Needed: 200,000 axles a year for the small steering wheels of a pool-cleaning robot. The axle passes through both legs of a fork, whose outer faces are 26.6 mm apart, whose legs are 3.5 mm thick and whose holes are 4.15 mm across, and carries between them a plastic wheel with a 4.3 mm bore that turns freely on it. If the robot, full of water, is set down on one end, the wheel takes 120 N; the axle must not work its way out sideways, must come out for service, and lies in chlorinated water all season.

The worst case is 120 N in the middle of the wheel. Between the centres of the legs, 23.1 mm apart, the bending moment is 120 x 23.1 / 4 = 693 N·mm. A 4 mm shank has a section modulus of 6.28 mm³, so it sees 110 MPa, well under the yield of 316 stainless. That grade also stands up to chlorinated water.

At this volume the axle is headed from wire, which wastes no metal. One blow forms the head, 6.8 mm across and 1.6 mm high, which stops it against one leg.

At the other end a groove, 3.2 mm at its root and 0.65 mm wide, takes a standard E-ring that pulls off for service. It is rolled in after heading. It starts 26.8 mm under the head, which leaves 0.2 mm of play over the fork and keeps the thinner section outside the legs, where nothing bends it. The tip is chamfered by 0.3 mm to find the holes.

CAD program (CadQuery, mm):

```python
"""Guide axle."""

import cadquery as cq

GUIDE_AXLE_D = 4
FORK_OUT = 13.3
AXLE_RING = (3.2, 7, 0.6)
AXLE_HEAD_D, AXLE_HEAD_H, AXLE_GROOVE = 6.8, 1.6, -2 * FORK_OUT - 0.2

r, groove, root = GUIDE_AXLE_D / 2, AXLE_GROOVE, AXLE_RING[0] / 2  # for a DIN 6799 ring
axle = (
    cq.Workplane("XZ")
    .moveTo(0, AXLE_HEAD_H)
    .lineTo(AXLE_HEAD_D / 2 - 0.6, AXLE_HEAD_H)
    .tangentArcPoint((AXLE_HEAD_D / 2, AXLE_HEAD_H - 0.6), relative=False)
    .lineTo(AXLE_HEAD_D / 2, 0)
    .lineTo(r, 0)
    .lineTo(r, groove)
    .lineTo(root, groove)
    .lineTo(root, groove - 0.65)
    .lineTo(r, groove - 0.65)
    .lineTo(r, groove - 1.9)
    .lineTo(r - 0.3, groove - 2.2)
    .lineTo(0, groove - 2.2)
    .close()
    .revolve(360, (0, 0, 0), (0, 1, 0))
)

result = axle
```
